- Purpose: seals the 4 mm gap between two parts of a robot's wrist and keeps lint off the screws behind it.
- Datum: face of the lower part, 0; the upper part's face is at 4 mm.
- Lower part 76.4 mm across, upper part 77 mm; at the fixed place both are 76.4 mm.
- Where the faces turn, the lower part's rim has a 0.3 mm chamfer, so its face is flat only out to 75.8 mm; the upper face is flat from 74.5 mm outward.
- It sits on a smooth PTFE cylinder, 73.8 mm across, that bridges the gap.
- At three of the four places the two faces turn against each other, ±360° at 180°/s; the fourth is fixed.
- Must come off by hand to reach the screws, and go back on.
- Keep within 80 mm diameter.
- Greased; IP54 splash and dust.
- 8,000 a year.

The ring has to grip its cylinder, seal on two faces and turn with little drag. A plain square band squeezed between the faces would seal, but its whole width would rub. So the body is only 3.1 mm high, 0.45 mm short of each face, and a small lip on each side does the sealing.

Each lip is 0.7 mm high with a 0.4 mm tip. Over both lips the ring measures 4.5 mm, so each is pressed by 0.25 mm and bends. Both lips start right at the bore. With lips 0.4 mm further out, near the middle of the body, the lower one would partly miss its face where the parts turn: once the ring is stretched onto the cylinder, the tip would lie 75.4 to 76.2 mm across, but the face is flat only to 75.8 mm, so half the tip would hang over the chamfer, and bending would push it further out. Starting at the bore, the tips lie at 74.6 to 75.4 mm, on the flat of both faces, and the lower one has 0.2 mm of flat left to bend outward. At the lip the faces pass at about 0.12 m/s, slow enough for greased rubber.

It is moulded 72.8 mm inside and stretched to 73.8 mm, which is 1.4 %: enough to stay put, and easy to roll off. The body is 1.8 mm thick. NBR stands the grease, and compression moulding makes the ring in one piece without a joint.

The model, in build123d:

```python
"""Small flat ring."""

from types import SimpleNamespace
from build123d import *

SQUEEZE = 0.25
FLAT_RING_WALL = 1.8
FLAT_RING_STRETCH = 0.5
FLAT_RING_LIP = 0.7
SMALL = SimpleNamespace(gap=4, slide_r=36.9)  # the gap between the faces, and the PTFE cylinder's radius
ROUND = "round"


def chamfered(corners):
    """The outline through corners (r, z); a third number is that corner's chamfer."""
    points = []
    for before, corner, after in zip(corners[-1:] + corners[:-1], corners, corners[1:] + corners[:1]):
        here = Vector(corner[:2])
        ends = [here + (Vector(other[:2]) - here).normalized() * corner[2] for other in (before, after)] if len(corner) > 2 else [here]
        points += [(p.X, p.Y) for p in ends]
    return points


def section(corners):
    """The half section of a round piece. A square corner marked ROUND has a radius in place of its chamfer."""
    with BuildSketch(Plane.XZ) as half:
        with BuildLine():
            Polyline(chamfered([corner[:2] if ROUND in corner else corner for corner in corners]), close=True)
        make_face()
        for r, z, radius, _ in (corner for corner in corners if ROUND in corner):
            fillet(half.vertices().sort_by_distance((r, z))[0], radius)
    return half.sketch


def flat_ring_profile(j):
    """Its two greased lips bend against the faces of the lower and the upper part. Drawn as moulded, before it is stretched over the PTFE cylinder"""
    inner, edge = j.slide_r - FLAT_RING_STRETCH, FLAT_RING_LIP - SQUEEZE
    # The lips start at the bore, so that their tips bear on the flat of both faces, clear of the lower part's chamfer
    side = [(inner, edge), (inner + 0.4, -SQUEEZE), (inner + 0.8, -SQUEEZE), (inner + 0.8, edge), (inner + FLAT_RING_WALL, edge)]
    return side + [(r, j.gap - z) for r, z in side[::-1]]


corners = flat_ring_profile(SMALL)

with BuildPart() as piece:
    revolve(section(corners), Axis.Z)

result = piece.part
```
